- Joins the spinning parts of a small robot joint motor: 0.32 Nm peak, about 2,850 rpm.
- Datum: the rear face of the rear ball bearing, forward positive.
- Two 4 x 9 x 4 mm bearings fill 0 to 8 mm. A sun gear with a 3.98 mm bore sits from 8 to 15.3 mm.
- The motor's magnet ring, 32.6 mm inside and 37 outside, has its rear end at -2 mm and reaches forward round the windings. These end at -0.5 mm.
- An encoder ring magnet, 10 mm inside and 16 outside, has its front face at -2.8 mm and must run true.
- A 2 mm rod at output speed passes along the axis. It carries a 5.6 mm cup from -4.6 to -1.9 mm. Neither may touch.
- 1,000 a year, used dry and indoors or on a track.

Bearings, sun and both magnets must share one axis, so shaft and disc are one turned piece. In 7075 it adds little inertia to a rotor that reverses often.

The shaft is 4.005 mm, a light press in the bearings and 0.025 mm over the sun's bore. A 2.4 mm bore clears the rod by 0.2 mm all round and leaves a 0.8 mm wall. At 0.32 Nm the shear stress is about 29 MPa.

A 5.4 mm shoulder meets only the bearing's inner ring. The disc behind it is 1.8 mm thick and stays 0.5 mm from the windings. Its 32.56 mm spigot centres the magnet ring, and a thin rim behind gives the ring's end a face for adhesive. On the back, a 9.96 mm boss centres the encoder magnet. A 6.2 mm recess inside the boss clears the turning cup by 0.3 mm.

CAD program (build123d, mm):

```python
"""Arm rotor shaft. z points forward; the brief's datum, the rear face of the rear bearing, lies at z = -30.7."""

from types import SimpleNamespace
from build123d import *

LEG = SimpleNamespace(
    name="Leg", side=54, corner=7, length=54.5,
    bearing=(35, 44, 5), race=38.6, planet=24, face=5,                        # output bearing; teeth of a planet, width of the second stage
    stator=40, rotor=45, motor_bore=46.5, cover_bore=44, lobes=(9, 20.8, 11.8),      # motor, and the lightening bores round it
    bolt=3, tie=20, tie_length=45, end_holes=(23, 13), side_pitch=15, side_depths=(12, 39), side_thread=6, end_thread=6.5,
    flange_bolt=4, bolt_circle=27, pilot=14, output_pin=18, planet_pin=6.5,
    carrier=3, key_radius=22.5,                                               # first carrier's thickness; place of the ring gear's keys
    dowel=(3, 8), dowel_out=2.8, edge_dowels=16, side_dowels=19,              # in the edges of base plates, and in the mounting face
    plate=6, base=7, width=44, cheek=3, hub=2.5, edge_pitch=8, edge_screw=8, idler=(10, 19, 5), yoke=40, fork=46.5,
    shell_holes=(11, -20), rated=6.5, peak=20, speed=360)
ARM = SimpleNamespace(
    name="Arm", side=44, corner=5, length=47,
    bearing=(30, 37, 4), race=32.7, planet=21, face=3.5,                      # output bearing; teeth of a planet, width of the second stage
    stator=32, rotor=37, motor_bore=38.5, cover_bore=36, lobes=(6.6, 17.2, 10.2),    # motor, and the lightening bores round it
    bolt=2.5, tie=17, tie_length=40, end_holes=(18.5, 11), side_pitch=12, side_depths=(11, 32), side_thread=4.8, end_thread=6.5,
    flange_bolt=3, bolt_circle=22, pilot=12, output_pin=16, planet_pin=5.5,
    carrier=2, key_radius=19.2,                                               # first carrier's thickness; place of the ring gear's keys
    dowel=(2.5, 6), dowel_out=2, edge_dowels=13.5, side_dowels=17,            # in the edges of base plates, and in the mounting face
    plate=5, base=5, width=36, cheek=2.5, hub=2, edge_pitch=6, edge_screw=6, idler=(10, 15, 4), yoke=32, fork=29,
    shell_holes=(10.5, -26), rated=2.8, peak=8, speed=540)
NECK = SimpleNamespace(
    name="Neck", side=36, corner=4, length=40, bolt=2.5, end_holes=(14, 8), side_pitch=10, side_depths=(10, 31.5), side_thread=5, end_thread=6,
    flange_bolt=2.5, bolt_circle=18, pilot=9, plate=5, base=5, width=26, edge_pitch=7, edge_screw=6, idler=(10, 15, 4), fork=28,
    rated=1, peak=2.2, speed=300)
PROUD = 1.5
LIP = 1.5
SPIGOT = 1.8
BOND = 0.04
PRESS = 0.03
BEARING_PRESS = 0.005
COVER = 10
GROOVE_DEPTH = 1.5
ROTOR_BEARING = (4, 9, 4)
ROTOR_DISC = 1.8
SHAFT_BORE = 2.4
RING_MAGNET = (10, 16, 2)
ROD_MAGNET = (4, 1)
MAGNET_GAP = 1.5
CUP_RECESS = (6.2, 1.2)
MODULE = 0.6
SUN = 12
FIRST_FACE = 3.5
SLEEVE = 5.4
WASHER = 0.2
END_FLOAT = 0.1
for m in (LEG, ARM, NECK):
    m.half = (m.length + PROUD) / 2                     # from the middle of the housing to the flange's face, or to the idler bearing
for m in (LEG, ARM):
    m.bearing_end = PROUD + LIP + m.bearing[2]
    m.ring = SUN + 2 * m.planet                         # teeth
    m.stage = 1 + m.ring / SUN                          # 6 and 5.5, so 36:1 in the legs and 30.25:1 in the arms
    m.orbit = MODULE * (SUN + m.planet) / 2
    m.flange_end = m.bearing_end + 2.2
    m.bore = m.bearing[1] - PRESS                       # of the gear housing: N7 for the bearing
    m.carrier_at = m.flange_end + m.face + 2 * (WASHER + END_FLOAT)
    m.pin_end = m.carrier_at - WASHER - END_FLOAT
    m.pin_height = m.output_pin - m.pin_end             # the planets' pins stand out of the flange as dowels
    m.ring_end = m.carrier_at + m.carrier + FIRST_FACE + WASHER + 2 * END_FLOAT
    m.gear_end = m.ring_end + SPIGOT
    m.motor_end = m.length - COVER
    m.groove = m.motor_bore / 2 + GROOVE_DEPTH          # how far the lead grooves reach from the axis
    m.disc_end = m.motor_end - MAGNET_GAP - RING_MAGNET[2]
    m.rod_end = m.motor_end - MAGNET_GAP - ROD_MAGNET[1]
    m.hub_end = m.disc_end - ROTOR_DISC - 1
    m.stator_span = (m.gear_end + 1, m.hub_end + 0.5)
    m.yaw = m.yoke + m.base + m.length                  # from the roll axis to the yaw flange
    m.link = m.yaw + m.base + m.fork                    # thigh 155, upper arm 118


def shape_of(points, plane, radius=0):
    with BuildSketch(plane) as outline:
        with BuildLine():
            Polyline(*points, close=True)
        make_face()
        if radius:
            fillet(outline.vertices(), radius)
    return outline.sketch


def turned(profile):
    """A round part from its (radius, z) outline."""
    with BuildPart() as part:
        revolve(shape_of(profile, Plane.XZ), Axis.Z)
    return part.part


def first_sun_span(m):
    """Tip, end of the teeth, and end of the sleeve that holds the rotor bearings' inner rings."""
    teeth_end = WASHER + END_FLOAT - m.ring_end
    return teeth_end + FIRST_FACE, teeth_end, -m.hub_end + 2 * ROTOR_BEARING[2]


def rotor_shaft_profile(m):
    shaft, tip, front = (ROTOR_BEARING[0] + BEARING_PRESS) / 2, first_sun_span(m)[0], -m.disc_end + ROTOR_DISC
    rim, boss, hub, recess = (m.stator + 0.6 - BOND) / 2, (RING_MAGNET[0] - BOND) / 2, ROTOR_BEARING[1] / 2, CUP_RECESS[0] / 2
    outside = [(shaft - 0.3, tip), (shaft, tip - 0.3), (shaft, -m.hub_end), (SLEEVE / 2, -m.hub_end), (SLEEVE / 2, front + 0.7), (hub, front + 0.7), (hub, front),
               (rim, front), (rim, front - 1), (rim + 1.2, front - 1), (rim + 1.2, -m.disc_end), (boss, -m.disc_end), (boss, -m.disc_end - 0.7)]
    return [(SHAFT_BORE / 2, tip), *outside, (recess, -m.disc_end - 0.7), (recess, CUP_RECESS[1] - m.disc_end), (SHAFT_BORE / 2, CUP_RECESS[1] - m.disc_end)]


m = ARM

result = turned(rotor_shaft_profile(m))
```
